Please draw the spinning part that turns liquid into droplets under each atomizer motor. Heights are from the motor's lower face, downward negative.

Six jets, 4 mm across, leave that face on a 14 mm radius and together deliver up to 17.5 L/min of spray mix. The shaft is 8 mm across and ends at -11. From -2 down it has a flat, 3 mm from its axis, and its end is tapped M4, 10 mm deep. The shaft turns at up to 20,000 rpm with 0.2 N m.

Below the motor there is free space 90 mm across and 25 mm deep. Droplets should leave from a thin edge, outside the motor's 56 mm body. Operators must be able to change a worn or clogged one in the field with a single hex key. Pesticides of all kinds run over it. Four are fitted to an aircraft, so we need 1,600 a year.

The part must be light, balanced and indifferent to most pesticides, so it is moulded in acetal, in one piece and without inserts.

The disc is 72 mm across, which puts the edge 8 mm outside the motor's body. The rim then moves at 0.036 m x 2,094 rad/s = 75 m/s. Its hoop stress is about 1,410 x 75² = 8 MPa, a fraction of acetal's strength.

Liquid lands on a flat floor 4 mm below the motor. From 17 mm radius outward, 24 low ribs bring it up to the disc's speed. The floor runs on flat at -4 out to 36 mm radius, and its underside rises from 27 mm outward to leave an edge 0.5 mm thick, where the droplets break off. A floor that turned down into a cone at 27 mm would lose the liquid too soon. At 20,000 rpm it is flung outward with 0.027 m x 2,094² = 118,000 m/s², and a cone of 52 degrees would fall away from under it. So it would leave at the blunt crease, 1 mm inside the motor's 28 mm radius.

The hub fits the 8 mm shaft, and a flat in its bore takes the drive. Its end wall lies against the shaft's end, where one M4 screw holds it. The hub's top stays 2.5 mm clear of the motor. A plain ring stands on the underside, and the upright faces have draft, all but the screw hole, which is only 2 mm deep.

The model, in CadQuery:

```python
"""Spray disc."""

import cadquery as cq

# The floor runs flat to its thin edge, so that the liquid isn't flung off before it
disc = (
    cq.Workplane("XZ")
    .polyline([
        (2.25, -13), (2.25, -11), (4.05, -11), (4.1, -2.5), (6, -2.5),
        (6.05, -4), (36, -4), (35.95, -4.5), (27, -6), (15.2, -6),
        (15, -20), (13.5, -20), (13.2, -6), (6.4, -6), (6.2, -13),
    ])
    .close()
    .revolve(360, (0, 0, 0), (0, 1, 0))
)
disc = disc.union(
    cq.Workplane("XY", origin=(4.05, 0, -11)).rect(2, 5).extrude(8.5, taper=0.5)
)

# A radial rib along x with draft on all sides
spoke = (
    cq.Workplane("XY", origin=(21.75, 0, -4))
    .rect(9.5, 1.4)
    .workplane(offset=1.5)
    .rect(9.3, 1.2)
    .loft()
)

# ribs that throw the liquid outward
ribs = (
    cq.Workplane("XY")
    .polarArray(0, 0, 360, 24)
    .eachpoint(lambda loc: spoke.val().moved(loc))
)

result = disc.union(ribs)
```
